Needed: the worm that drives, and then holds, one digit of a hand prosthesis. It runs in PTFE grease against a bronze wheel of module 0.6 with 24 teeth, 7.2 mm pitch radius, 10.7 mm between axes. One turn moves the wheel by one tooth.

Heights are from the wheel's middle, along the worm's axis.
- Thrust faces: a bush flange at −3.5 mm; above, a washer 4 mm across with its underside at +4.75 mm. End float 0.05 mm.
- Shaft: 2.98 mm, with a flat 1.09 mm from its axis, from −3.5 to +4.5 mm.
- Frame window round the worm: 8.5 mm wide, from −4 to +5.5 mm, corners of 1.8 mm radius.
- Torque from the shaft 165 N mm in a stall; 360 N axial load held at rest.

Output is 2,000 a year.

The centre distance fixes the pitch diameter at 2 × (10.7 − 7.2) = 7 mm. One start of module 0.6 then has a lead of 1.88 mm and a lead angle of 4.9°, shallow enough for friction to help hold the digit.

Sliding under load against bronze asks for a hard, smooth flank. The worm is turned from 42CrMo4, hardened, ground on its thrust faces and polished on its thread.

The thread is 8.2 mm across, which leaves 0.15 mm a side in the window. Its ends are chamfered by 0.8 mm; at the lower end a sharp corner would hit the window's rounded one. The thread stops at +2.8 mm, and a 4.5 mm hub carries on to the washer.

A cross pin would cut through a core only 5.5 mm thick. A 3 mm D-bore takes the torque over the shaft's 8 mm flat instead. Its flat is about 1.02 mm wide on each side of the middle, so the edge pressure is 3 × 165 / (8 × 1.02²) = 60 MPa.

CAD program (CadQuery, mm):

```python
"""Worm."""

import math
import cadquery as cq

MODULE = 0.6
PRESSURE_ANGLE = 20
BACKLASH = 0.02
WORM_D, WORM_HUB_D, WORM_CHAMFER, WORM_SHOULDER_Z = 7, 4.5, 0.8, 2.8
LEAD = math.pi * MODULE
SEAT_D, SEAT_FLAT = 3, 1.1  # the worm's D-bore: at the thumb's stall, 165 N mm, the hardened flat bears 60 MPa
THRUST_T = 0.5
WASHER_T = 0.25
END_FLOAT = 0.05
LIMB_Z = (-6, -4, 5.5, 8)
WORM_Z = (LIMB_Z[1] + THRUST_T, WORM_SHOULDER_Z, LIMB_Z[2] - THRUST_T - WASHER_T - END_FLOAT)
FAR = 150


def worm_groove_width(r):
    return LEAD / 2 + BACKLASH + (2 * r - WORM_D) * math.tan(math.radians(PRESSURE_ANGLE))


def d_bore(d, flat):
    y = math.sqrt((d / 2) ** 2 - flat**2)
    profile = cq.Workplane("XY", origin=(0, 0, -FAR)).moveTo(flat, -y).lineTo(flat, y).threePointArc((-d / 2, 0), (flat, -y)).close()
    return profile.extrude(2 * FAR)


def make_worm():
    low, shoulder, high = WORM_Z
    root, tip = WORM_D / 2 - 1.25 * MODULE, WORM_D / 2 + MODULE
    section = [(r, way * worm_groove_width(r) / 2) for r, way in ((root, -1), (tip + 0.1, -1), (tip + 0.1, 1), (root, 1))]
    helix = cq.Wire.makeHelix(LEAD, LEAD, WORM_D / 2)
    groove = cq.Workplane("XZ").polyline(section).close().sweep(cq.Workplane(obj=helix), isFrenet=True, transition="transformed")
    groove = groove.rotate((0, 0, 0), (0, 0, 1), 90)
    part = cq.Workplane("XY", origin=(0, 0, low)).circle(tip).extrude(shoulder - low).edges("%CIRCLE").chamfer(WORM_CHAMFER)
    part = part.union(cq.Workplane("XY", origin=(0, 0, low + WORM_CHAMFER)).circle(WORM_HUB_D / 2).extrude(high - low - WORM_CHAMFER))
    part = part.cut(d_bore(SEAT_D, SEAT_FLAT))
    for turn in range(-3, 2):
        part = part.cut(groove.translate((0, 0, (turn + 0.25) * LEAD)))
    return part


result = make_worm()
```
